Please draw the door leaf that keeps weather off a hand-operated pen dispenser. It fills an opening of 176 x 224 mm with corners of radius 4, in a painted wall 1.5 thick, and lies flush with it.

From the opening's lower corner on the hinge side:
- Two hinges, centred 36 and 146 up. Each leaf takes two M3 screws, 10.25 in from the edge, 12 above and 12 below its centre.
- A knob with a 6 mm peg, 167 across and 156 up.
- A stiffening rail, 13 wide and 3 thick, glued inside along the free edge. It takes the peg's end and carries the magnet that holds the door shut.

The door swings 110 degrees by hand and sees light rain and wind. It's part of an aircraft, so keep it light. 20 a year.

The rail already stiffens the free edge and the hinges hold the other, so the leaf itself can be as thin as the wall. Birch ply of 1.5 mm lies flush, weighs about 40 g and takes the same paint. It is laser-cut, which needs no tool for 20 a year.

I leave 0.5 all round, which makes the leaf 175 x 223. That gap takes the paint and lets the edge swing clear. The corners keep a radius of 4.

Four holes of 3.4 take the hinge screws with 0.2 of play a side, enough to centre the door in its opening before they are tightened. The knob's hole is 6.2, close on its 6 mm peg, because the peg also places the rail while the glue sets. The rail can still turn on the peg, so set its long edge 2 in from the leaf's free edge, top and bottom.

CAD program (build123d, mm):

```python
"""Niche door. Keeps the weather off the pen handle and its tray.

The opening's lower corner on the hinge side is at x = -120, y = 44; y is up, and the outer face is at z = 0.
"""

from build123d import *

M3_CLEAR = 3.4
SKIN = 1.5
SHELF_Z = 44
PLY = 3
DOOR_GAP = 0.5
HINGE_HOLES = (10, 12)
PILL_DOOR_X, PILL_DOOR_Z = (68, 172), (150, 280)  # another door in the same wall
NICHE_HINGE_Z, NICHE_CATCH, NICHE_PULL_Z = (80, 190), (47, 257), 200  # the door over the pen handle
NICHE_TOP = 270
PEN_AT = (-32, -6, SHELF_Z)
PEN_HALF = 88
X, Y, Z = Vector(1, 0, 0), Vector(0, 1, 0), Vector(0, 0, 1)
CUT, UPRIGHT = Mode.SUBTRACT, (Align.CENTER, Align.CENTER, Align.MIN)


def facing(at, way, across=None):
    """A place at a point, with its z along way."""
    return Location(Plane(origin=at, x_dir=across, z_dir=way))


def about(middle, width):
    return middle - width / 2, middle + width / 2


def rod(at, way, d, length, mode=Mode.ADD):
    with Locations(facing(at, way)):
        Cylinder(d / 2, length, align=UPRIGHT, mode=mode)


def bore(at, way, d, depth, lead=0.0):
    """A hole from a face, with a lead-in chamfer."""
    rod(at, way, d, depth, CUT)
    if lead:
        with Locations(facing(at, way)):
            Cone(d / 2 + lead, d / 2, lead, align=UPRIGHT, mode=CUT)


def prism(plane, corners, span, mode=Mode.ADD):
    """An outline on a plane, extruded between two offsets; a corner's third number rounds it."""
    with BuildSketch(plane.offset(min(span))) as outline:
        Polygon(*[c[:2] for c in corners], align=None)
        for c in corners:
            if len(c) > 2:
                fillet(outline.vertices().sort_by_distance((*c[:2], 0))[0], c[2])
    extrude(outline.sketch, abs(span[1] - span[0]), dir=plane.z_dir, mode=mode)


def window(plane, xs, ys, radius, span, mode=CUT):
    """A rounded rectangle on a plane, between two offsets."""
    prism(plane, [(xs[i], ys[j], radius) for i, j in ((0, 0), (1, 0), (1, 1), (0, 1))], span, mode)


def drilled(points, d):
    for x, y in points:
        bore((x, y, 0), Z, d, PLY)


NICHE_DOOR_X, NICHE_DOOR_Z = about(PEN_AT[0], 2 * PEN_HALF), (SHELF_Z, NICHE_TOP - 2)
BACK_HINGES = [(NICHE_DOOR_X[0] + DOOR_GAP / 2, z, -X) for z in NICHE_HINGE_Z] + [(sum(PILL_DOOR_X) / 2, PILL_DOOR_Z[0] + DOOR_GAP / 2, -Y)]  # and the side of the fixed leaf


def leaf_holes(hinges, side):
    """For the fixed leaves (1) or the doors' leaves (-1) of hinges on the back wall."""
    drilled([tuple(Vector(x, z) + fixed * side * HINGE_HOLES[0] + fixed.cross(Z) * end * HINGE_HOLES[1])[:2] for x, z, fixed in hinges for end in (-1, 1)], M3_CLEAR)


def door_leaf(xs, ys):
    window(Plane.XY, (xs[0] + DOOR_GAP, xs[1] - DOOR_GAP), (ys[0] + DOOR_GAP, ys[1] - DOOR_GAP), 4, (0, SKIN), Mode.ADD)


with BuildPart() as door:
    door_leaf(NICHE_DOOR_X, NICHE_DOOR_Z)
    leaf_holes(BACK_HINGES[:2], -1)
    drilled([(NICHE_CATCH[0], NICHE_PULL_Z)], 6.2)

result = door.part
```
